This carriage bears a tape robot's turning picker along two tracks at right angles, never turning itself. Datum: turn axis and tray underside. Both tracks have walls topped at z = 11, with outward lips from 31.5 to 33 mm off the middle, undersides at z = 9; reach forces lift one side with 8 N. A 3 mm post at (-4.3, -1.3), up to z = 17.3, tows it with 15 N. The picker's floor is at z = 18, with a 30 mm hole round the axis. Its 25 mm pivot ends in a 27 mm flange, which lies in that hole, has a 6.8 mm hole of its own round the post, and is screwed on by M3 at (-6.5, 6.5) and (6.5, -6.5). Its 17-tooth, module 0.8 pinion, 50 mm out at 74 degrees, rolls 92 degrees each way at z 13.9 to 17.7. A 3 mm bolt at (36.7, 36.7) locks it at 0 and 90 degrees each way with 30 N. Studs at radius 32 end the turn. A cable rolls inside radius 40. A ribbon sled enters from the left: saddle y -23.5 to 10 as far as x = -27.2, tongue y -22 to -14 as far as x = 12. A 2.5 mm thread-forming screw at (-36.7, -36.7) holds the ribbon's socket under a steel restraint. Where the tracks meet, the carriage changes over on a 9.3 mm radius, and a round keeper, its lip's underside also at z = 9, holds the hook at (36.7, 36.7) down. Stops between the walls end both tracks. 3,000 yearly.

It slides, carries gear teeth and has hooks on four corners, so I mould it in acetal: low dry friction, and every function in one piece.

An 84 mm square plate, 2 mm thick, rides on the wall tops. Each corner hook is 7 mm square with a toe reaching to 31.9 mm, 1.1 mm under the lip and 0.3 mm below it. Windows in the plate let the mould form the toes from above. Three hooks have 3.1 mm holes for the lock bolt, so the 30 N goes straight into a thick corner.

The pinion needs a pitch radius of 43.2 mm: 108 teeth of module 0.8. I cut them to a 200 degree sector, which covers the 184 degrees of turn with 6 degrees or more at each end. The raised corner pads stop at radius 40, to leave the cable room. A 5 mm post at radius 32 meets the stop studs.

The tow post stands 8.5 mm deep in a 3.2 mm socket; a funnel leads it in. The sled's notch and fork are flared.

CAD program (build123d, mm):

```python
"""Carriage. Rides on the walls of either track with a hook at each corner, and keeps its heading"""

import math
from build123d import *

ADD = Mode.ADD
CUT = Mode.SUBTRACT
DRAFT, RIB_DRAFT = 1, 0.6
PLAY = 0.2
M3_CLEAR = 3.4
WAFER_PILOT = 2.1
TRACK_X = -5
STANDOFF_TOP = 4  # top of the steel standoffs that the tracks are screwed to; the tracks' floor lies 0.1 lower
TRACK_FLOOR, TRACK_TOP, LIP_UNDER = STANDOFF_TOP - 0.1, 11, 9
WALL_IN, WALL_OUT, LIP_OUT = 29.5, 31.5, 33
BRIDGE_LEFT = 173
IDLER_D = 12
BAND = 0.6
TOOTH = 0.5
STRAND_X, STRAND_Y = 0, 8
SHORT_TRAVEL = 171
PLATE_HALF, PLATE_TOP, PAD_IN, PAD_TOP = 42, 13, 26, 13.5
HOOK_IN, HOOK_OUT, HOOK_LIP, HOOK_UNDER, HOOK_TOP = LIP_OUT + PLAY, 40.2, WALL_OUT + 0.4, 7.3, LIP_UNDER - 0.3
HOOK_MID, HOOK_ROUND, TOE_ROUND = (HOOK_IN + HOOK_OUT) / 2, 2.5, 1
WINDOW_IN, WINDOW_OUT, HEEL_WINDOW = HOOK_IN - 2.5, 36.4, 34.5
LUG_UNDER = 8.8
EYE_D = 4.4
POST_STEM = 3
POST_BOSS = 6.6
POST_BORE = POST_STEM + PLAY
POST_BORE_TOP = 17.6
POST_OFFSET = (IDLER_D + EYE_D) / 2 + TOOTH + BAND  # also the radius on which the carriage rounds the corner
POST_AT = (STRAND_X - POST_OFFSET - TRACK_X, STRAND_Y - POST_OFFSET)
HEEL_AT, HEEL_D = HOOK_OUT - HOOK_ROUND, 2 * (HOOK_ROUND + HOOK_IN - HOOK_LIP)
SADDLE_Y, TONGUE_Y, TONGUE_END = (-23.5, 10), (-22, -14), 12
SADDLE_IN = -27.2
RING_BORE = 25
RING_WIDE = 4
PIVOT_FLANGE, PIVOT_SCREWS = 27, [(-6.5, 6.5), (6.5, -6.5)]
TURN_MODULE = 0.8
SUN_TEETH = 108
SECTOR, SECTOR_IN, FENCE_START = (-28.3, 171.7), 40, -95
STOP_R = 32
STOP_ANGLE = -45
STOP_D = 5
LOCK_D = 3
FLOOR_UNDER = 18


def polar(radius, degrees, centre=(0, 0)):
    return centre[0] + radius * math.cos(math.radians(degrees)), centre[1] + radius * math.sin(math.radians(degrees))


def across(axis, at):
    return {"x": Plane.YZ.offset(at), "y": Plane.XZ.offset(-at), "z": Plane.XY.offset(at)}[axis]


def raise_sketch(sketch, start, end, axis="z", mode=ADD, draft=0):
    """Extrudes a sketch from start to end along an axis; with draft it narrows toward end."""
    way = Vector(*(float(axis == name) for name in "xyz")) * math.copysign(1, end - start)
    faces = [across(axis, start) * face for face in sketch.faces()]
    extrude([face if face.normal_at().dot(way) > 0 else -face for face in faces], abs(end - start), taper=draft, mode=mode)


def prism(corners, start, end, axis="z", mode=ADD, draft=0, radius=0):
    clockwise = sum(a[0] * b[1] - a[1] * b[0] for a, b in zip(corners, corners[1:] + corners[:1])) < 0
    with BuildSketch() as outline:
        Polygon(*(corners[::-1] if clockwise else corners), align=None)
        if radius:
            fillet(outline.vertices(), radius)
    raise_sketch(outline.sketch, start, end, axis, mode, draft)


def block(us, vs, start, end, axis="z", mode=ADD, draft=0, radius=0):
    (u0, u1), (v0, v1) = sorted(us), sorted(vs)
    prism([(u0, v0), (u1, v0), (u1, v1), (u0, v1)], start, end, axis, mode, draft, radius)


def rods(centres, d, start, end, axis="z", mode=ADD, draft=0):
    with BuildSketch() as circles:
        with Locations(*centres):
            Circle(d / 2)
    raise_sketch(circles.sketch, start, end, axis, mode, draft)


def holes(centres, d, start, end, axis="z"):
    rods(centres, d, start, end, axis, CUT)


def span(middle, size):
    return middle - size / 2, middle + size / 2


def involute(module, teeth, shift=0.0, backlash=0.08):
    """A 20 degree spur gear with a tooth on +x."""
    angle, pitch = math.radians(20), module * teeth / 2
    base, tip, root = pitch * math.cos(angle), pitch + module * (1 + shift), pitch - module * (1.25 - shift)
    unroll = lambda r: math.tan(a := math.acos(min(base / r, 1))) - a
    half = lambda r: math.degrees((module * (math.pi / 2 + 2 * shift * math.tan(angle)) - backlash) / (2 * pitch) + unroll(pitch) - unroll(r))
    flank = [low := max(base, root), (low + tip) / 2, tip]
    with BuildSketch() as gear:
        with BuildLine():
            for k in range(teeth):
                at, step = 360 * k / teeth, 360 / teeth
                for side in (-1, 1):
                    ThreePointArc(*(polar(r, at + side * half(r)) for r in flank))
                    if root < low:
                        Line(polar(root, at + side * half(low)), polar(low, at + side * half(low)))
                Line(polar(tip, at - half(tip)), polar(tip, at + half(tip)))
                Line(polar(root, at + half(low)), polar(root, at + step - half(low)))
        make_face()
    return gear.sketch


LEAN = math.tan(math.radians(DRAFT))
QUARTERS = [(1, 1), (-1, 1), (-1, -1), (1, -1)]

with BuildPart() as carriage:
    block(span(0, 2 * PLATE_HALF), span(0, 2 * PLATE_HALF), TRACK_TOP, PLATE_TOP, radius=1.5)
    for sx, sy in QUARTERS:
        square = lambda near, far: ((sx * near, sx * far), (sy * near, sy * far))
        block(*square(PAD_IN, PLATE_HALF), PLATE_TOP, PAD_TOP, radius=1.5)
        block(*square(WINDOW_IN, WINDOW_OUT), TRACK_TOP, PAD_TOP, mode=CUT)
        if sx + sy > 1:
            # This hook's heel runs under the right corner's keeper.
            block(*square(HEEL_WINDOW, PLATE_HALF), TRACK_TOP, PAD_TOP, mode=CUT)
            rods([(HEEL_AT, HEEL_AT)], HEEL_D, HOOK_UNDER, HOOK_TOP)
        block(*square(HOOK_IN, HOOK_OUT), TRACK_TOP, PAD_TOP, radius=HOOK_ROUND)
        block(*square(HOOK_IN, HOOK_OUT), TRACK_TOP, HOOK_UNDER, draft=DRAFT, radius=HOOK_ROUND)
        block(*square(HOOK_LIP, WINDOW_OUT - 0.3), HOOK_UNDER, HOOK_TOP, radius=TOE_ROUND)
        # The turn lock's bolt drops into three of the hooks, and the restraint's screw goes into the fourth.
        holes([(sx * HOOK_MID, sy * HOOK_MID)], WAFER_PILOT if sx + sy < -1 else LOCK_D + 0.1, HOOK_UNDER, PAD_TOP)

    # This rib runs inside the front wall, and keeps the heading until the left hooks have reached the short track.
    rib = -WALL_IN + 0.25
    prism([(-25, rib + 0.8), (-22, rib), (18, rib), (21, rib + 0.8), (21, rib + 2), (-25, rib + 2)], LUG_UNDER, TRACK_TOP)

    # Notch and fork for the ribbon sled, both flared, and the lugs that end both tracks
    for (y0, y1), mouth, end, low, high in [((SADDLE_Y[0] - 0.5, SADDLE_Y[1] + 0.5), -PLATE_HALF, SADDLE_IN, TRACK_TOP, PLATE_TOP),
                                            ((TONGUE_Y[0] - PLAY, TONGUE_Y[1] + PLAY), -25, TONGUE_END + 0.5, LUG_UNDER, TRACK_TOP)]:
        if low == LUG_UNDER:
            block((mouth, end + 2), (y0 - 2.4, y1 + 2.4), low, high)
        prism([(mouth, y0 - 1.4), (mouth + 5, y0), (end, y0), (end, y1), (mouth + 5, y1), (mouth, y1 + 1.4)], low, high, mode=CUT)
    block(span(0, 6), (HOOK_OUT - 2.5, HOOK_OUT), LUG_UNDER, TRACK_TOP)
    stop = BRIDGE_LEFT + LEAN * (LUG_UNDER - TRACK_FLOOR) - TRACK_X - SHORT_TRAVEL
    block((stop - 2.5, stop), (21, 27), LUG_UNDER, TRACK_TOP)

    # Seat of the pivot, and the toothed sector that the picker's pinion rolls round; the pads end outside the turn loop.
    rods([(0, 0)], 2 * SECTOR_IN, PAD_TOP, PLATE_TOP, mode=CUT, draft=DRAFT)
    rods([(0, 0)], PIVOT_FLANGE + 0.4, PLATE_TOP, FLOOR_UNDER - RING_WIDE - 0.15)
    holes([(0, 0)], RING_BORE + 0.1, PLATE_TOP, FLOOR_UNDER - RING_WIDE)
    rods([polar(STOP_R, STOP_ANGLE)], STOP_D, PLATE_TOP, FLOOR_UNDER - 1.4, draft=RIB_DRAFT)
    rods([polar(STOP_R, STOP_ANGLE)], 2, FLOOR_UNDER - 1.4, PLATE_TOP, mode=CUT, draft=RIB_DRAFT)
    holes(PIVOT_SCREWS, M3_CLEAR, TRACK_TOP, PLATE_TOP)
    # The tow post's socket reaches up into the pivot; a funnel leads the post in as the picker is lowered.
    rods([POST_AT], POST_BOSS + 0.6, TRACK_TOP, LUG_UNDER, draft=DRAFT)
    rods([POST_AT], POST_BOSS, PLATE_TOP, POST_BORE_TOP + 1.2, draft=DRAFT)
    holes([POST_AT], POST_BORE, LUG_UNDER, POST_BORE_TOP)
    rods([POST_AT], POST_BORE + 2.2, LUG_UNDER, LUG_UNDER + 1.2, mode=CUT, draft=45)
    with BuildPart():
        raise_sketch(involute(TURN_MODULE, SUN_TEETH), PLATE_TOP, FLOOR_UNDER - 0.4)
        prism([(0, 0), polar(90, SECTOR[1]), (-90, -90), (90, -90), polar(90, SECTOR[0])], FLOOR_UNDER, PLATE_TOP, mode=CUT, draft=DRAFT)
        # Its ring goes on as a plain fence, and the turn loop rolls inside both.
        rods([(0, 0)], 2 * SECTOR_IN + 3.4, PLATE_TOP, FLOOR_UNDER - 0.4, draft=DRAFT)
        prism([(0, 0), polar(90, SECTOR[1]), (-90, -90), polar(90, FENCE_START)], FLOOR_UNDER, PLATE_TOP, mode=CUT, draft=DRAFT)
        rods([(0, 0)], 2 * SECTOR_IN, FLOOR_UNDER, PLATE_TOP, mode=CUT, draft=DRAFT)

result = carriage.part
```
